A robot vacuum's dust bin slides straight in against the end of the dirt passage. The joint between them must hold suction, yet part freely each time the bin is taken out.

- Datum: the centre of the passage's mouth.
- The passage is 70 × 15 mm inside, with a rim about 2 mm wide.
- The bin's window is 68 × 14 mm, on the same centre, in a flat wall.
- With the bin latched, rim and wall are about 2.3 mm apart.
- Nothing else lies within 41 mm to either side.
- Dust, hair and crumbs pass through at up to 2,200 Pa of suction. The bin comes out daily.
- 50,000 are needed a year.

The bin arrives face-on, so a flat foam frame is squeezed without being scraped. It is die-cut from sheet.

The foam is 3.5 mm thick and closes to about 2.3 mm, a third less. That takes up some error in the latched position without a hard push on the latch.

The opening is 69 × 14 mm and the band is 3.5 mm wide, which makes the outside 76 × 21 mm. The 2 mm rim of the passage therefore lands fully on foam, with about 0.5 mm to spare inside and 1 mm outside for a bin that sits slightly off centre. The inner corners are rounded to 1.5 mm and the outer ones to 3 mm, so they do not tear or lift.

CAD program (build123d, mm):

```python
"""Inlet seal, drawn lying flat: x runs across the passage, y up, and z from the bin towards the passage. The origin is the centre of the face that is glued to the bin's wall, about 2.3 mm from the centre of the passage's mouth when the bin is latched."""

import math
from build123d import *

DRAFT = 0.6
THROAT_X = 35
THROAT_Z = (24, 39)
ADD, CUT, KEEP = Mode.ADD, Mode.SUBTRACT, Mode.INTERSECT


def rect(x0, x1, y0, y1, r=0):
    with BuildSketch() as sketch:
        with Locations(((x0 + x1) / 2, (y0 + y1) / 2)):
            RectangleRounded(abs(x1 - x0), abs(y1 - y0), r) if r else Rectangle(abs(x1 - x0), abs(y1 - y0))
    return sketch.face()


def around(at, w, l, r=0):
    return rect(at[0] - w / 2, at[0] + w / 2, at[1] - l / 2, at[1] + l / 2, r)


def joined(*faces, less=(), within=None):
    with BuildSketch() as sketch:
        for face in faces:
            add(face)
        for face in less:
            add(face, mode=CUT)
        if within:
            add(within, mode=KEEP)
    return sketch.face()


def drawn(outline, start, end, along="z", draft=DRAFT):
    """An outline, in (x, y), (y, z) or (x, z), drawn from start to end along the third axis and leaning in by the draft. Walls to 3 mm go without the usual one."""
    plane = {"z": Plane.XY.offset(start), "x": Plane.YZ.offset(start), "y": Plane.XZ.offset(-start)}[along]
    way = Vector(*(math.copysign(1, end - start) * (along == k) for k in "xyz"))
    solid = Solid.extrude(plane * outline, way * abs(end - start))
    if draft and (abs(end - start) > 3 or draft != DRAFT):
        flanks = [f for f in solid.faces() if abs(f.normal_at().dot(way)) < 0.5]
        solid = solid.draft(flanks, Plane(plane.origin, z_dir=way), draft)
    return solid


def pad(outlines, start, end, along="z", draft=DRAFT, mode=ADD, at=(Location(),)):
    outlines = outlines if isinstance(outlines, list) else [outlines]
    add([place * drawn(o, start, end, along, draft) for o in outlines for place in at], mode=mode)


def frame_of(w, h, rim):
    return joined(around((0, 0), w + 2 * rim, h + 2 * rim, 3), less=[around((0, 0), w, h, 1.5)])


outline = frame_of(2 * THROAT_X - 1, THROAT_Z[1] - THROAT_Z[0] - 1, 3.5)
t = 3.5

with BuildPart() as part:
    pad(outline, 0, t, draft=0)

result = part.part
```
